A light sensor module on an underwater vehicle needs about half a kilogram more, low down, to float level. The weight hangs against the underside of a flat tray, 19 mm below the axis of a can with a 114.3 mm bore. Four M4 screws pass through it and the tray into an electronics box above, on a pattern 64 mm across and 80 mm along the can. The air inside is dry, though moisture may condense when a warm can meets cold water. 100 are needed a year.

Mass in a flat space is all that's asked, so a sawn length of mild steel bar does it. Bar of 76.2 x 9.525 mm, cut to 96 mm, weighs 76.2 × 96 × 9.525 × 0.00785 = 547 g, or 542 g once drilled.

The bar just covers the screw pattern, with about 6 mm from each hole's centre to the long edges and 8 mm to the ends. Lying flat, its lower corners reach a radius of 48 mm, well inside the can's 57 mm. The four holes are 4.5 mm, plain clearance for M4, so the screws that hold the box also hold the weight and it needs no fixings of its own. Zinc plating deals with condensation, and tumbling takes off the sawn edges.

The model, in CadQuery:

```python
"""Ballast. Its top lies against the tray at z = 0, 19 mm below the can's axis; y runs along the can."""

import cadquery as cq

CLEARANCE = {2.5: 2.9, 3: 3.4, 4: 4.5, 5: 5.5, 6: 6.6}
PAYLOAD_BOX_HOLES = (64, 80)
BALLAST = (76.2, 96, 9.525)  # trims the light survey payload

result = (
    cq.Workplane("XY")
    .box(*BALLAST, centered=(True, True, False))
    .translate((0, 0, -BALLAST[2]))
    .faces(">Z")
    .workplane(origin=(0, 0, 0))
    .rarray(*PAYLOAD_BOX_HOLES, 2, 2)
    .hole(CLEARANCE[4])
)
```
